- Links the shoulder and elbow of a 6 kg welding robot.
- Datum: shoulder axis, along y; z runs to the elbow axis at 614 mm. The robot's middle plane is y = 0, and the arm lies at negative y.
- Shoulder reducer case: 146 mm spigot, face at y −80, eighteen M6 on a 160 mm circle, screwed from the arm's outer side.
- Elbow reducer output: 105 mm, its end face at y −108, with six M10 on 74 mm, also from outside.
- Stop posts of 24 mm stand toward the robot at z 140 and z 514. They take 10.7 and 4.1 kN.
- When the elbow folds, a wire feeder passes at y −99 between z 200 and 460.
- A 28 mm harness climbs the outer side and needs a clamp.
- Peak moments: 1500 N m at the shoulder, 412 N m at the elbow. The arm is hoisted during assembly.
- 120 a year.

The arm must be stiff and light, and both reducers are bolted from outside. I cast it hollow in A356. The shank is a box about 104 × 68 mm, its main walls 8 to 13 mm. Taking the full 1500 N m low on the shank, its section modulus of about 90 000 mm³ gives 17 MPa, so stiffness and castability set the walls.

Three 32 mm holes through both faces support the core and let the sand out. Large hubs carry the reducers. Recesses from outside bring the screw heads close: 36 mm of metal lies under the M6 heads. Each M6 must clamp 1500 / (18 × 0.08 × 0.15) = 7 kN.

The stop posts sit in bosses with 70 mm deep reamed sockets. An M12 lifting lug on the rear flank stands at y −103, 4 mm clear of the passing feeder. A pad outside takes the harness clamp. Grease ways are drilled through both hubs.

The part in build123d (millimetres):

```python
"""Upper arm."""

import math
from collections import namedtuple
from functools import cache
from build123d import *

ARM_L = 614
DRAFT, STOCK = 1.5, 3  # sand castings: degrees, and machining stock. The foundry delivers A356 as T6, and iron stress-relieved.
LEAD = 0.5  # lead-in chamfer
O_RING_CORD, GLAND, GROOVE_W = 2, 1.5, 3  # an O-ring is squeezed by a quarter
ZERO_PIN = 6
PITCH = {3: 0.5, 4: 0.7, 5: 0.8, 6: 1, 8: 1.25, 10: 1.5, 12: 1.75, 16: 2}
CLEAR = {3: 3.4, 4: 4.5, 5: 5.5, 6: 6.6, 8: 9, 10: 11, 12: 13.5, 16: 18}
Cycloid = namedtuple("Cycloid", "length carrier body flange z0 z1 case_bolts carrier_bolts ratio name")
RV_60N = Cycloid(70, 126, 146, 183, 30, 50, (18, 160, 6, 10), (12, 88, 10, 15), 121, "cycloidal reducer RV-60N-121")
RV_20E = Cycloid(65, 105, 124, 145, 20, 40, (10, 135, 6, 0), (6, 74, 10, 0), 161, "cycloidal reducer RV-20E-161")
RV_80E = Cycloid(84, 140, 190, 222, 30, 52, (12, 206, 8, 15), (6, 110, 12, 0), 153, "cycloidal reducer RV-80E-153")
Wave = namedtuple("Wave", "length output body flange z0 z1 pilot case_bolts output_bolts ratio name")
CARRIER_RING = {RV_60N: 103, RV_20E: 50, RV_80E: 129}  # bore of the O-ring under the carrier's face
SEAT = 3
POST_D = 24
POST_L = 110
SLEEVE_L = 40
ARM_SOCKET = POST_L - SLEEVE_L
J2_CARRIER_Y = -30
HUB_R, TOP_HUB_R, SHANK_W = 107, 76, 104
ARM_IN, ARM_OUT, ARM_WALL = -108, -176, 11
ARM_MID = (ARM_IN + ARM_OUT) / 2
ARM_FACE, ARM_COVER_Y = -105, -178
J2_RECESS, J2_RECESS_Y, J3_RECESS, J3_RECESS_Y = 178, -116, 108, -135
J2_STOP_R = 140
J3_STOP_R = 100
J2_ZERO, J3_ZERO = (-116, -10), (62, 62)  # the zero holes, from their axes
CORE_HOLE_D, CORE_HOLE_Z = 32, (215, 330, 445)
ARM_CLAMP_X, ARM_CLAMP_Z = -6, 275
LIFTING_X, LIFTING_Z, LIFTING_R = -70, 232, 25
LIFTING_Y = ARM_IN + 5  # the feeder and its conduit pass over the lifting lug when the forearm swings back
J3_CARRIER_Y = ARM_FACE - SEAT
Clamp = namedtuple("Clamp", "group bore span length up grip")
LARGE_CLAMP = Clamp("4", 28, 40, 59, 21, 34)
WAYS = {"+X": (1, 0, 0), "-X": (-1, 0, 0), "+Y": (0, 1, 0), "-Y": (0, -1, 0), "+Z": (0, 0, 1), "-Z": (0, 0, -1)}
HERE = Location()
CUT = Mode.SUBTRACT


def facing(x, y, z, way="+Z"):
    """A place on a face, with its z axis pointing out of the metal."""
    return Location(Plane((x, y, z), x_dir=WAYS["+Y" if "X" in way else "+X"], z_dir=WAYS[way]))


def up(z):
    return Pos(0, 0, z)


def polar(r, angle):
    return r * math.cos(math.radians(angle)), r * math.sin(math.radians(angle))


def many(at):
    return at if isinstance(at, list) else [at]


def each(places, shift):
    return [at * then for at in many(places) for then in many(shift)]


def spots(at, points):
    return each(at, [Pos(x, y) for x, y in points])


def ring(at, bolts):
    count, circle, _, first = bolts
    return spots(at, [polar(circle / 2, first + 360 * k / count) for k in range(count)])


def pair(at, span):
    return spots(at, [(0, -span / 2), (0, span / 2)])


def disc(d):
    with BuildSketch() as sketch:
        Circle(d / 2)
    return sketch.sketch


def oblong(w, h, r=0):
    with BuildSketch() as sketch:
        RectangleRounded(w, h, r) if r else Rectangle(w, h)
    return sketch.sketch


def rounded(*points):
    """A polygon through (x, y, corner radius), counter-clockwise."""
    with BuildSketch() as sketch:
        Polygon(*[p[:2] for p in points], align=None)
        for x, y, r in points:
            if r:
                fillet(sketch.vertices().sort_by_distance((x, y, 0))[0], r)
    return sketch.sketch


def belt(*wheels):
    """The outline of a band laid counter-clockwise round circles (x, y, r); a negative r presses it in from outside."""
    normals = []
    for (x0, y0, r0), (x1, y1, r1) in zip(wheels, wheels[1:] + wheels[:1]):
        normals.append(math.degrees(math.atan2(y1 - y0, x1 - x0) - math.acos((r0 - r1) / math.hypot(x1 - x0, y1 - y0))))
    arcs = []
    for (x, y, r), start, end in zip(wheels, normals[-1:] + normals, normals):
        sweep_angle = (end - start) % 360 - (360 if r < 0 else 0)
        arcs.append([Vector(x, y) + Vector(*polar(r, start + sweep_angle * k / 2)) for k in range(3)])
    with BuildSketch() as sketch:
        with BuildLine():
            for arc, following in zip(arcs, arcs[1:] + arcs[:1]):
                ThreePointArc(*arc)
                Line(arc[-1], following[0])
        make_face()
    return sketch.sketch


def pad(at, sketch, height, edge=0, slope=0, mode=Mode.ADD):
    """Extrudes a sketch from each place, with draft and a rounded far edge if given."""
    with BuildPart() as lump:
        extrude(sketch, amount=height, dir=(0, 0, 1))
        if slope:
            draft([f for f in lump.faces() if abs(f.normal_at().Z) < 0.5], Plane.XY, math.copysign(slope, height))
        if edge:
            fillet(lump.edges().group_by(Axis.Z)[-1 if height > 0 else 0], edge)
    add([place * lump.part for place in many(at)], mode=mode)


def boss(at, sketch, height, edge=0, mode=Mode.ADD):
    """A cast pad or pocket."""
    pad(at, sketch, height, edge, DRAFT, mode)


def rod(at, d, height, mode=Mode.ADD):
    pad(at, disc(d), height, mode=mode)


def spin(points, at=HERE, mode=Mode.ADD):
    """Revolves an (r, z) outline about the place's axis."""
    with BuildPart() as lump:
        with BuildSketch(Plane.XZ):
            Polygon(*points, align=None)
        revolve(axis=Axis.Z)
    add([place * lump.part for place in many(at)], mode=mode)


Feature = namedtuple("Feature", "kind name places size depth over lead pitch", defaults=(0, 0, 0))


def flat(name, at, size, over=STOCK + 1):
    return Feature("flat", name, many(at), size, 0, over)


def seat(name, at, d, depth, lead=LEAD):
    """An H7 bore."""
    return Feature("seat", name, many(at), d, depth, 0, lead)


def drilled(name, at, d, depth):
    return Feature("drill", name, many(at), d, depth)


def reamed(name, at, d, depth):
    return Feature("ream", name, many(at), d, depth)


def tapped(name, at, m, depth, pitch=None):
    return Feature("tap", name, many(at), m, depth, pitch=pitch or PITCH[m])


def groove(at, bore):
    """For an O-ring in a face."""
    return Feature("groove", "O-ring", many(at), bore + O_RING_CORD, GLAND)


def case_seat(name, at, unit):
    """Takes a reducer's back end, with an O-ring on its floor."""
    return seat(name, at, back_end(unit), unit.length - unit.z1 + GLAND)


def back_end(unit):
    return unit.pilot if isinstance(unit, Wave) else unit.body


def grease_ports(at, depth):
    """Inlet or outlet of a grease bath; M6 takes a DIN 71412 nipple."""
    return [tapped("grease ports", at, 6, 10), drilled("grease ways", at, 5, depth)]


def pilot_hole(feature):
    """Diameter and full depth of the drill that goes before a tap or reamer."""
    if feature.kind == "tap":
        return round(feature.size - feature.pitch + 0.01, 1), feature.depth + 2 * feature.pitch
    return (feature.size - 0.2, feature.depth + 0.5) if feature.kind == "ream" else (feature.size, feature.depth)


def machine(features):
    for f in features:
        if f.kind == "groove":
            inner, outer = (f.size - GROOVE_W) / 2, (f.size + GROOVE_W) / 2
            spin([(inner, -f.depth), (outer, -f.depth), (outer, 0), (inner, 0)], f.places, CUT)
            continue
        sketch = oblong(*f.size) if isinstance(f.size, tuple) else disc(f.size)
        pad(each(f.places, up(f.over)), sketch, -f.over - f.depth, mode=CUT)
        if f.kind in ("tap", "ream"):
            d, depth = pilot_hole(f)
            rod(f.places, d, -depth, CUT)
        if f.lead:
            spin([(0, -f.lead), (f.size / 2, -f.lead), (f.size / 2 + f.lead, 0), (0, 0)], f.places, CUT)


def cored(skin, room):
    with BuildPart() as casting:
        add(skin)
        add(room, mode=CUT)
    return casting.part


J2_CASE_FACE = facing(0, J2_CARRIER_Y - RV_60N.z1, 0, "+Y")
J3_SEAT_FACE = facing(0, ARM_FACE, ARM_L, "+Y")
ARM_STOPS = [up(z) * J2_CASE_FACE for z in (J2_STOP_R, ARM_L - J3_STOP_R)]
J2_ZERO_LUG = Pos(J2_ZERO[0], -8, J2_ZERO[1]) * J2_CASE_FACE
ARM_CLAMP = facing(ARM_CLAMP_X, ARM_COVER_Y - 5, ARM_CLAMP_Z, "-Y") * Rot(0, 0, 90)
J2_COVER_FACE, J3_COVER_FACE = facing(0, ARM_COVER_Y, 0, "-Y"), facing(0, ARM_COVER_Y, ARM_L, "-Y")
J2_COVER_BOLTS, J3_COVER_BOLTS = (6, J2_RECESS + 11, 4, 0), (4, J3_RECESS + 13, 4, 45)
J2_RECESS_FLOOR, J3_RECESS_FLOOR = facing(0, J2_RECESS_Y, 0, "-Y"), facing(0, J3_RECESS_Y, ARM_L, "-Y")
LIFTING_BOSS = facing(LIFTING_X, LIFTING_Y, LIFTING_Z, "+Y")
J2_WAY, J2_WAY_R, J2_WAY_Y, J3_WAY_R, J3_WAY_Y = Rot(0, -70, 0), 54, -109, 15, -126
J2_SEAT_Y, J2_RIM_R = J2_CARRIER_Y - RV_60N.length - GLAND, HUB_R - 4
J2_OUTLET, J3_OUTLET = J2_WAY * facing(0, J2_WAY_Y, J2_RIM_R + 1), facing(0, J3_WAY_Y, ARM_L + TOP_HUB_R)
UPPER_ARM_CUTS = [
    flat("J2 case face", J2_CASE_FACE, 2 * HUB_R),
    case_seat("J2 case", J2_CASE_FACE, RV_60N),
    drilled("J2 case screws", ring(J2_CASE_FACE, RV_60N.case_bolts), CLEAR[6], J2_CASE_FACE.position.Y - J2_RECESS_Y),
    flat("J3 face", J3_SEAT_FACE, 140),
    seat("J3 carrier", J3_SEAT_FACE, RV_20E.carrier, SEAT),
    groove(J3_SEAT_FACE * up(-SEAT), CARRIER_RING[RV_20E]),
    drilled("J3 carrier screws", ring(J3_SEAT_FACE * up(-SEAT), RV_20E.carrier_bolts), CLEAR[10], J3_CARRIER_Y - J3_RECESS_Y),
    flat("J2 stop boss", ARM_STOPS[0] * Pos(0, 12), 88),
    flat("J3 stop boss", ARM_STOPS[1], 54),
    reamed("stop posts", ARM_STOPS, POST_D, ARM_SOCKET),
    reamed("J2 zero hole", J2_ZERO_LUG, ZERO_PIN, 12),
    reamed("J3 zero hole", facing(0, ARM_MID, ARM_L, "-Y") * Pos(*J3_ZERO), ZERO_PIN, ARM_FACE - ARM_MID),
    tapped("lifting eye", LIFTING_BOSS, 12, 24),
    flat("J2 cover face", J2_COVER_FACE, 2 * HUB_R),
    flat("J3 cover face", J3_COVER_FACE, 2 * TOP_HUB_R),
    flat("clamp pad", ARM_CLAMP, 76),
    flat("J2 screw seats", J2_RECESS_FLOOR, J2_RECESS - 6),
    flat("J3 screw seats", J3_RECESS_FLOOR, J3_RECESS - 10),
    tapped("covers", ring(J2_COVER_FACE, J2_COVER_BOLTS) + ring(J3_COVER_FACE, J3_COVER_BOLTS), 4, 10),
    tapped("cable clamp", pair(ARM_CLAMP, LARGE_CLAMP.span), 6, 16),
    drilled("J2 grease way", J2_WAY * facing(0, J2_SEAT_Y, J2_WAY_R, "+Y"), 4.5, J2_SEAT_Y - J2_WAY_Y),
    drilled("J3 grease way", facing(0, J3_CARRIER_Y, ARM_L + J3_WAY_R, "+Y"), 5, J3_CARRIER_Y - J3_WAY_Y + 1),
    *grease_ports(J2_OUTLET, J2_RIM_R - J2_WAY_R + 6), *grease_ports(J3_OUTLET, TOP_HUB_R - J3_WAY_R + 1),
]


@cache
def upper_arm_skin():
    parting = facing(0, ARM_MID, 0, "-Y")
    half, sweep_r = SHANK_W / 2, 260
    with BuildPart() as skin:
        outline = belt((0, 0, HUB_R), (half + 4 + sweep_r, 235, -sweep_r), (half - 2 + sweep_r, 455, -sweep_r), (0, ARM_L, TOP_HUB_R),
                       (2 - half - sweep_r, 455, -sweep_r), (-4 - half - sweep_r, 235, -sweep_r))
        boss(parting, outline, ARM_MID - ARM_OUT, 13)
        boss(parting, outline, ARM_MID - ARM_IN, 13)
        # Hubs
        outward, inward = ARM_MID - ARM_COVER_Y + STOCK, ARM_MID - ARM_FACE - STOCK
        boss(parting, disc(2 * J2_RIM_R), ARM_MID - J2_CASE_FACE.position.Y - STOCK, 8)
        boss(parting, disc(2 * HUB_R - 10), outward)
        boss(parting * Pos(0, ARM_L), disc(2 * TOP_HUB_R - 16), inward)
        boss(parting * Pos(0, ARM_L), disc(2 * TOP_HUB_R - 10), outward)
        # Sunk panel along the inner face
        boss(facing(0, ARM_IN, 0, "-Y"), belt((0, 195, 36), (0, 458, 30)), 3, 2, CUT)
        boss(J2_CASE_FACE * up(STOCK), disc(RV_60N.body - 2 * STOCK), -22, 3, CUT)
        # Lugs for the zero holes, and sockets of the stop posts
        boss(parting, belt((*J2_ZERO, 10), (-90, -8, 12)), ARM_MID - J2_ZERO_LUG.position.Y)
        boss(parting * Pos(0, ARM_L), belt((*J3_ZERO, 10), (36, 36, 14)), ARM_MID - ARM_FACE + 1)
        for lug in (belt((0, J2_STOP_R - 30, 28), (0, J2_STOP_R, 28)), Pos(0, ARM_L - J3_STOP_R) * disc(2 * POST_D)):
            boss(parting, lug, ARM_MID - J2_CASE_FACE.position.Y - STOCK - 0.5)
        # Lifting lug on the rear flank, and the cable clamp's pad
        boss(parting, belt(*[(x, LIFTING_Z, LIFTING_R) for x in (LIFTING_X, -half)]), ARM_MID - LIFTING_Y, 4)
        boss(ARM_CLAMP * up(-10), oblong(32, 64, 6), 10 + STOCK)
    return skin.part


CORE_HOLES = [facing(0, ARM_MID, z, "-Y") for z in CORE_HOLE_Z]


@cache
def upper_arm_room():
    with BuildPart() as room:
        side = [(66, 102, 14), (44, 200, 200), (38, 460, 200), (48, 548, 14)]
        pad(facing(0, ARM_IN - ARM_WALL, 0, "-Y"), rounded(*side, *[(-x, z, r) for x, z, r in side[::-1]]), ARM_IN - ARM_OUT - 2 * ARM_WALL)
        fillet(room.edges().group_by(Axis.Y)[0] + room.edges().group_by(Axis.Y)[-1], 6)
        rod(each(CORE_HOLES, up(ARM_MID - ARM_IN)), CORE_HOLE_D, ARM_IN - ARM_OUT)
        rod(ARM_STOPS, 2 * POST_D - 2, ARM_OUT - J2_CASE_FACE.position.Y, CUT)
        boss(J2_COVER_FACE * up(STOCK), disc(J2_RECESS), ARM_COVER_Y - J2_RECESS_Y, 3)
        boss(J3_COVER_FACE * up(STOCK), disc(J3_RECESS), ARM_COVER_Y - J3_RECESS_Y, 3)
    return room.part


blank = cored(upper_arm_skin(), upper_arm_room())
features = UPPER_ARM_CUTS

with BuildPart() as piece:
    add(blank)
    machine(features)

result = piece.part
```
